Part wanted: the rear lid under a robot's electrics bay. It keeps debris out and carries nothing.

Measure x forward from the wheel axis and y from the centre line. The side walls' inner faces are at y = ±62.5. The rear plate's face is at about x = -25. Four threaded M4 lugs sit at x = -12 and 46, y = ±47.5, and the lid lies against their undersides. The walls' lower edges are 2 mm below that face, and the lid shouldn't hang lower.

In front, the battery hatch begins at x = 65.5. In its middle it has an opening 68 mm wide, which runs forward to an upright flange at x = 77. The flange is bent up from the 3 mm hatch with an outside radius of 7 mm. About 40 mm up its rear face, two battery straps stand out to x = 75.5, and they come down with the hatch. The lid has to close that opening too. The hatch comes off often, and this lid must stay on when it does. Quantity: one a year.

With nothing to carry, the lid can be thin and light: 2 mm aluminium 5052-H32, laser-cut flat. That thickness also brings it level with the walls' lower edges.

The main panel is 123 mm wide, which leaves 1 mm to each wall, and runs from x = -23 to 64.5. That keeps it 2 mm off the rear plate and 1 mm off the hatch. A tongue 62 mm wide continues to x = 74.5 and fills the hatch's opening, with 2.5 mm left to the flange's upright face, about 3.3 mm to its bend and 3 mm at each side. Lid and hatch only lie side by side, so the hatch comes off with the lid still screwed on. The battery straps set the tongue's length. If it ran on to x = 76, 1 mm off the flange, it would reach 0.5 mm under them, and they would catch on it as the hatch drops. Ending at x = 74.5, it clears them by 1 mm, the same gap as between the main panel and the hatch.

Four 4.5 mm holes match the lugs with some play for welded positions. The outer corners are rounded to 3 mm.

CAD program (FreeCAD, mm):

```python
"""Belly cover. A bare lid under the electrics; its tongue reaches to the hatch's rear flange."""

import FreeCAD as App
import Part
from FreeCAD import Vector

SHEET = 3
CLEAR = {3: 3.4, 4: 4.5, 5: 5.5, 6: 6.6, 8: 9, 12: 13}  # clearance holes
BODY_W = 131
INNER_W = BODY_W - 2 * SHEET
LUG_X = (-12, 46, 72, 181)
LUG_HOLE = 15
BELLY_T = 2
BELLY_REAR = -23
BELLY_SEAM = 65
BELLY_W = 123
BELLY_GAP = 1
HATCH_T = 3
FLANGE_W = 62
PACK_X = 126
COLLAR_L = 92
STRAP_T = 1.5  # the battery straps stand out this far behind the hatch's flange
SIDES = (-1, 1)  # right, left
BELLY_SCREWS = [(x, side * (INNER_W / 2 - LUG_HOLE)) for side in SIDES for x in LUG_X]
BELLY_COVER_SCREWS = [p for p in BELLY_SCREWS if p[0] < BELLY_SEAM]


def rounded_plate(rear, front, width):
    plate = Part.makeBox(front - rear, width, BELLY_T, Vector(rear, -width / 2, 0))
    corners = [e for e in plate.Edges if e.BoundBox.ZLength > BELLY_T / 2]
    return plate.makeFillet(3, corners)


front, tongue = BELLY_SEAM - BELLY_GAP / 2, PACK_X - COLLAR_L / 2 - HATCH_T - STRAP_T - BELLY_GAP  # the straps pass the tongue as the hatch drops
cover = rounded_plate(BELLY_REAR, front, BELLY_W)
cover = cover.fuse(rounded_plate(2 * front - tongue, tongue, FLANGE_W)).removeSplitter()
holes = [Part.makeCylinder(CLEAR[4] / 2, BELLY_T + 2, Vector(x, y, -1)) for x, y in BELLY_COVER_SCREWS]
cover = cover.cut(Part.makeCompound(holes))

result = cover
Part.show(result)
```
